This link joins a clamping rod to its spring pack and lets a cam work between them, inside a 30.5 mm bore. Measured from the holder's nose face with the clamp open, the rod's M8 × 1 stud reaches back to 31.5 mm through a canister with a 12 mm bore, a seal at 31.4 mm and, in its rear face at 34.3 mm, a 1 mm deep recess that widens from 22.5 to 24.5 mm; a 14 mm cam post crosses on a 3.3 mm radius about 45.5 mm, reaching 10.3 mm above and 7.3 mm below the axis, and a follower with a 17 mm slot straddles the link and rests on its shoulder at 60 mm. Behind the follower, from 65 mm, come 24 disc springs with 14.2 mm bores, 51.6 mm long when free, held by an M14 × 1 nut; the load is 2.85 kN, or 3.5 kN if the rod is blocked while the post travels its full 6 mm, and nothing may reach beyond 120 mm.

A blocked rod must not jam the cam, so the window is 20.2 mm long: the 14 mm post plus 6.2 mm. It is 18.4 mm high, which clears the post's swing by 0.4 mm above and below. Corners of 6.5 mm radius thicken the front wall, only 1.9 mm behind the tapped hole, toward its ends. The thinner rail beside the window has about 57 mm², so even the whole 3.5 kN would put only 61 MPa of tension in it.

S7 tool steel suits the knocks from the post. The piece is turned, milled to 16 mm between flats, hardened, and ground on its 11.96 mm stem and its tail.

Spring guide and M14 × 1 thread share one 14 mm diameter, so discs and follower slide on over the thread. The tail ends at 119.5 mm, 2.9 mm beyond the free stack, enough to start the nut by hand.

The part in build123d (millimetres):

```python
"""Yoke."""

from math import cos, radians, sin
from build123d import *

BREAK = 0.5  # edge chamfers and lead-ins
ROOT_R = 0.5  # roots of stem and tail
CAM_X = 45.5
SWING = 150
POST_D = 14
THROW = 3.3
PAST_CENTRE = 5
POST_PLAY = 0.1
POST_ANGLE = SWING - PAST_CENTRE
POST_AT = (THROW * cos(radians(POST_ANGLE)), THROW * sin(radians(POST_ANGLE)))
ROD_D = 11.96
STEM_X = 23.7
STUD_THREAD = 8
FINE_PITCH = 1
STEM_LEAD_L, STEM_LEAD, STEM_TAPPED, STEM_DRILLED = 1, 0.4, 32.3, 33.8
YOKE_X, YOKE_END, YOKE_D, YOKE_W, YOKE_CHAMFER = 33.5, 60, 30, 16, 4
WINDOW_Z, WINDOW_R, WINDOW_SPARE = (-7.7, 10.7), 6.5, 6.2
WINDOW_X = CAM_X + POST_AT[0] - POST_D / 2 - POST_PLAY / 2
WINDOW_L = POST_D + WINDOW_SPARE
TAIL_D = 14
TAIL_END = 119.5

r, core_r = ROD_D / 2, (STUD_THREAD - FINE_PITCH) / 2
with BuildPart() as yoke:
    with BuildSketch():
        Polygon(
            (STEM_DRILLED, 0), (STEM_DRILLED, core_r), (STEM_TAPPED, core_r), (STEM_TAPPED, STUD_THREAD / 2), (STEM_X, STUD_THREAD / 2),
            (STEM_X, r - STEM_LEAD), (STEM_X + STEM_LEAD_L, r), (YOKE_X, r), (YOKE_X, YOKE_D / 2 - YOKE_CHAMFER), (YOKE_X + YOKE_CHAMFER, YOKE_D / 2),
            (YOKE_END, YOKE_D / 2), (YOKE_END, TAIL_D / 2), (TAIL_END - FINE_PITCH, TAIL_D / 2), (TAIL_END, TAIL_D / 2 - FINE_PITCH), (TAIL_END, 0), align=None)
        fillet([vertices().sort_by_distance(root)[0] for root in ((YOKE_X, r, 0), (YOKE_END, TAIL_D / 2, 0))], ROOT_R)
    revolve(axis=Axis.X)

    # Two flats, and the window for the cam's post with a lead-in on the -Y side, where the post enters
    split(bisect_by=Plane.XZ.offset(YOKE_W / 2), keep=Keep.BOTTOM)
    split(bisect_by=Plane.XZ.offset(-YOKE_W / 2), keep=Keep.TOP)
    with BuildSketch(Plane.XZ):
        with Locations((WINDOW_X, WINDOW_Z[0])):
            RectangleRounded(WINDOW_L, WINDOW_Z[1] - WINDOW_Z[0], WINDOW_R, align=Align.MIN)
    extrude(amount=YOKE_W, both=True, mode=Mode.SUBTRACT)
    chamfer(faces().filter_by(Plane.XZ).sort_by(Axis.Y)[0].inner_wires()[0].edges(), BREAK)

result = yoke.part
```
